A lens turret turns on a shaft held at both ends. Design the bearing support; the same part serves both ends, 400 a year.

Datum: the flat bed is z = 0, the shaft's plane y = 0, and the face toward the turret x = 0. The shaft's axis is at z = 113. The ball bearing is a 6001 (12 × 28 × 8 mm); at one end a 1 mm wave spring behind it preloads the pair with 60 N. The bed has M6 threads at x = 8, y = ±45, and 6 mm dowels standing 15 mm high at x = 8, y = ±60. Both supports must come out at one height.

An inductive switch is screwed to the face at x = 0, by two M3 screws at z = 84, y = 9 and 18. Light passes above, so nothing may rise over z = 143. Radial load is 200 N in any direction. The machine works indoors and lenses must repeat their position.

Equal height matters most, so foot and bearing seat are milled in one set-up from aluminium 6061 plate. The outline is a 16 mm thick upright on a foot 136 mm long and 15 mm high. The upright narrows from 66 mm at the foot to 42 mm near its top, which ends at z = 134, under the light.

The seat is 28 mm in diameter and 8 mm deep, with a 22 mm hole behind it that leaves a shoulder for the outer ring. It is a push fit, so the wave spring can move one bearing and preload both.

One dowel hole is round. The other is a slot 8 mm long that points toward it, so a small error in dowel spacing cannot jam the part. Both pedestals get the switch's M3 threads, which keeps them identical.

At the upright's root 200 N sideways gives 200 × 98/(16 × 66²/6) = 1.7 MPa, and the spring's 60 N along the shaft adds 60 × 98/(66 × 16²/6) = 2.1 MPa. The section is there for stiffness, not strength. Black anodising keeps stray light down.

The part in build123d (millimetres):

```python
"""Pedestal."""

from build123d import *

X, Y, Z = Vector(1, 0, 0), Vector(0, 1, 0), Vector(0, 0, 1)
CUT = Mode.SUBTRACT


def seat(point, way, across=None):
    """A place whose z points along way: out of the work, for a screw."""
    return Location(Plane(point, x_dir=across or (Y if abs(way.X) > 0.99 else X), z_dir=way))


def seats(way, xs, ys, zs):
    return [seat((x, y, z), way) for x in xs for y in ys for z in zs]


def within(datum, places):
    return [datum * place for place in places]


def raised(places, height):
    return [place * Pos(0, 0, height) for place in places]


def both(half, middle=0):
    return (middle - half, middle + half)


PITCH = {3: 0.5, 4: 0.7, 5: 0.8, 6: 1, 8: 1.25, 10: 1.5}
CLEAR = {3: 3.4, 4: 4.5, 5: 5.5, 6: 6.6, 8: 9, 10: 11}
B6001 = (12, 28, 8)
SLIP = 0.02
BASE_Z = (40, 48)
DECK = BASE_Z[1]
BED_T = 12
BED_SHIM = 2
SEAT_Z = DECK + BED_SHIM + BED_T
AXIS_Z = 230
TURRET_R = 55
SWITCH_FACE = 9
FROM_THE_SPOT = Pos(SWITCH_FACE, 0)  # a switch's x runs from its sensing spot to its lead
HOME_SWITCH = seat((0, 0, AXIS_Z - TURRET_R - 29 - SEAT_Z), -X) * FROM_THE_SPOT
TURRET_AXIS = seat((0, 0, AXIS_Z - TURRET_R - SEAT_Z), X)  # in a pedestal
SWITCH_SCREWS = seats(Z, (0, 9), [0], [3])
PEDESTAL_SCREWS, PEDESTAL_DOWELS = (seats(Z, [8], both(half), [15]) for half in (45, 60))  # one dowel in a hole, one in a slot toward it


def outline(points):
    """A sketch through corners (u, v), or (u, v, radius) where they are rounded."""
    if sum(a[0] * b[1] - b[0] * a[1] for a, b in zip(points, points[1:] + points[:1])) < 0:
        points = points[::-1]
    with BuildSketch() as sketch:
        Polygon(*[p[:2] for p in points], align=None)
        for u, v, radius in (p for p in points if len(p) == 3):
            fillet(sketch.vertices().sort_by_distance((u, v, 0))[0], radius)
    return sketch.sketch


def prism(axis, points, span, mode=Mode.ADD, at=Location()):
    """An outline extruded over span along X (points are y, z), Y (x, z) or Z (x, y)."""
    plane, way = {"X": (Plane.YZ, X), "Y": (Plane.XZ, Y), "Z": (Plane.XY, Z)}[axis]
    face = at * Pos(way * span[0]) * Location(plane) * outline(points)
    run = (at * Pos(way * span[1])).position - (at * Pos(way * span[0])).position
    extrude(face, run.length, dir=run.normalized(), mode=mode)


def rod(d, span, places=(Location(),), mode=Mode.ADD):
    with Locations(*raised(places, sum(span) / 2)):
        Cylinder(d / 2, abs(span[1] - span[0]), mode=mode)


def bore(d, span, places=(Location(),)):
    rod(d, span, places, CUT)


def clear(places, thread, depth):
    bore(CLEAR[thread], (0, -depth), places)


def tap(places, thread, depth):
    """A thread to depth under each place, drilled three pitches further."""
    bore(thread, (0, -depth), places)
    bore(thread - PITCH[thread], (-depth, -depth - 3 * PITCH[thread]), places)


def slot(places, length, width, span, mode=CUT):
    with BuildSketch() as sketch:
        SlotOverall(length, width)
    extrude([place * sketch.face() for place in raised(places, span[0])], span[1] - span[0], mode=mode)


top = TURRET_AXIS.position.Z + 21
with BuildPart() as part:
    prism("X", [(-68, 0), (68, 0), (68, 15, 2), (33, 15, 6.5), (21, top, 15), (-21, top, 15), (-33, 15, 6.5), (-68, 15, 2)], (0, 16))
    bore(B6001[1], (0, B6001[2]), [TURRET_AXIS])  # a push fit, so that the wave washer can preload the pair
    bore(B6001[1] - 6, (0, 16), [TURRET_AXIS])
    clear(PEDESTAL_SCREWS, 6, 15)
    bore(6 + SLIP, (0, -15), PEDESTAL_DOWELS[:1])
    slot([PEDESTAL_DOWELS[1] * Rot(0, 0, 90)], 8, 6 + SLIP, (-15, 0))
    tap(within(HOME_SWITCH, SWITCH_SCREWS), 3, 12)

result = part.part
```
